Two lengths of silicone bellows meet end to end on a finger of an exercise glove, and need an airtight joint that leaves the air path open.

Datum: the plane where they meet, on the bellows' axis. On each side comes a soft half neck, 10.7 mm inside with a 1.2 mm wall and 2.7 mm long; the first fold begins 3 mm from the datum. A rigid collar, 13.0 mm in the bore and 6 mm long, is centred on the same plane and slides over both necks after they are joined.

Air runs from -50 to +70 kPa. The bellows push with 10.5 N and pull with up to 13 N, their own spring included. The joint is made by hand, once. Yearly need: 450,000.

The collar already presses from outside, so the joint only needs something firm inside. I make a short ABS tube with a barbed spigot on each side, 6 mm long overall.

Each spigot is 10.75 mm across, a light fit in the neck, and its barb rises to 11.25 mm. Under the 13.0 mm collar that leaves 0.875 mm for the 1.2 mm wall, so the silicone is squeezed by about a quarter. The barb's steep side faces the middle, and the rubber trapped behind it resists the pull. The tips taper to ease the necks on.

A stop 0.6 mm wide and 12 mm across keeps the two necks apart and shows when each is home; it clears the collar. The bore is 8.5 mm, which leaves about 1.1 mm of wall under the neck. The mould parts on the axis, which frees both barbs, and one slide makes the bore.

CAD program (CadQuery, mm):

```python
"""Coupler. Two spigots back to back; the collar that is pushed over it clamps both necks."""

import math
import cadquery as cq

DRAFT = 1  # degrees, on rigid mouldings; about half of it on ribs and in bores
PITCH = 14  # from collar to collar
FOLDS = 4
FOLD_PITCH = 2
NECK_BORE = 10.7
NECK_GRIP = 0.1
FOLDS_L = FOLDS * FOLD_PITCH
COLLAR_L = PITCH - FOLDS_L
SPIGOT_L, SPIGOT_D, SPIGOT_RISE, SPIGOT_BORE, SPIGOT_STOP, SPIGOT_STOP_D = COLLAR_L / 2, NECK_BORE + NECK_GRIP / 2, 0.25, 8.5, 0.3, 12
SPIGOT_BARB = (1.1, 1.3, 1.6)  # where the barb rises, and where its crest starts and ends


def turned(profile):
    """A solid of revolution about X from a profile (x, radius)."""
    return cq.Workplane("XY").polyline(profile).close().revolve(360, (0, 0, 0), (1, 0, 0))


def bore(length, d, start=0, draft=DRAFT / 2):
    """A core pin that widens a little toward its root."""
    flare = (length - start) * math.tan(math.radians(draft))
    return turned([(start, 0), (start, d / 2 - flare), (length, d / 2), (length, 0)])


def spigot(side=1, start=0):
    """Profile of a barbed spigot, from its shoulder to its tip."""
    r, (rise, crest, ramp) = SPIGOT_D / 2, SPIGOT_BARB
    return [(start + side * x, radius) for x, radius in ((SPIGOT_STOP, r), (rise, r), (crest, r + SPIGOT_RISE), (ramp, r + SPIGOT_RISE), (SPIGOT_L, r - SPIGOT_RISE))]


def coupler_bore():
    return bore(SPIGOT_L, SPIGOT_BORE, start=-SPIGOT_L)


coupler = turned([(-SPIGOT_L, 0), *spigot(-1)[::-1], (-SPIGOT_STOP, SPIGOT_STOP_D / 2), (SPIGOT_STOP, SPIGOT_STOP_D / 2), *spigot(), (SPIGOT_L, 0)])

result = coupler.cut(coupler_bore())
```
